Rear wall of a tray tower, through which a shuttle hands trays to a placing machine. Datum: the tower's left side and its deck, seen from the operator.

- The tower is 490 mm wide; its roof's underside is at 773.5 mm, and the roof's rim laps the wall's back down to 743 mm. The wall also keeps the case square when the tower is pushed.
- The left side steps in to 95 mm between heights 428 and 546.
- A guard tunnel, open toward the wall, joins it from behind across the full width, from 281 to 455 mm high. No gap may open outside it.
- Through the wall pass:
  - a fixed steel plate, 91 to 99 mm across, 322 to 401 high, with a cable on its left;
  - a fixed table and track, 99 to 439 across, 333 to 423 high (401 left of 133);
  - the moving fork with its trays, 104 to 438 across, up to 442 high.
- 300 a year.

One opening has to let plate, table and trays through, yet stay inside the tunnel, or a hand could reach the shuttle. It runs from 298 to 451 mm high, within the tunnel's 281 to 455. Trays and fork pass 9 mm below its top edge, and the table ends 16 mm from its right one.

The left edge is stepped. Low down it is at 80 mm, which leaves 11 mm beside the fixed plate for the cable. Above 407 mm nothing lies left of the fork, so the edge moves in to 101.5. Without that step, a strip only 4 mm high would be left under the notch for the tower's waist.

That notch starts at 455 mm, not at 428, to close the tunnel's front.

The rest is a flat sheet, 490 x 771 mm, laser-cut from 2 mm steel with no folds. Welded to both sides, it stops the case from racking. It ends 2.5 mm under the roof, whose rim covers the slit.

CAD program (FreeCAD, mm):

```python
"""Broad tower back.

x = 0 is the placing machine's middle and z = 0 the floor: the tower's left side is at x = -295, its deck at z = 467.
"""

import FreeCAD as App
import Part
from FreeCAD import Vector

SHEET = 2
DOOR_Z = (925, 1172)
TOWER_LEFT, TOWER_RIGHT = -295, {"Slim": 57, "Broad": 195}
TOWER_Y = (-560, -90)
TOWER_Z = (467, 1242)
WAIST_X, WAIST_Z = -200, (895, 1013)
TUNNEL_Z = (748, DOOR_Z[0] - 3)
FORK_Z = (893, 899)
TRAY_WAY_Z = FORK_Z[1] + 19


def block(xs, ys, zs):
    size = [abs(b - a) for a, b in (xs, ys, zs)]
    return Part.makeBox(*size, Vector(min(xs), min(ys), min(zs)))


kind = "Broad"

back = (TOWER_Y[1], TOWER_Y[1] + SHEET)
part = block((TOWER_LEFT, TOWER_RIGHT[kind]), back, (TOWER_Z[0], TOWER_Z[1] - 4))
part = part.cut(block((TOWER_LEFT, WAIST_X), back, (TUNNEL_Z[1], WAIST_Z[1])))

corners = [
    (-215, 765),
    (TOWER_RIGHT[kind] - 35, 765),
    (TOWER_RIGHT[kind] - 35, TRAY_WAY_Z),
    (-193.5, TRAY_WAY_Z),
    (-193.5, 874),
    (-215, 874),
]
outline = Part.makePolygon([Vector(x, back[0], z) for x, z in corners + corners[:1]])
part = part.cut(Part.Face(outline).extrude(Vector(0, SHEET, 0)))

result = part.removeSplitter()
Part.show(result)
```
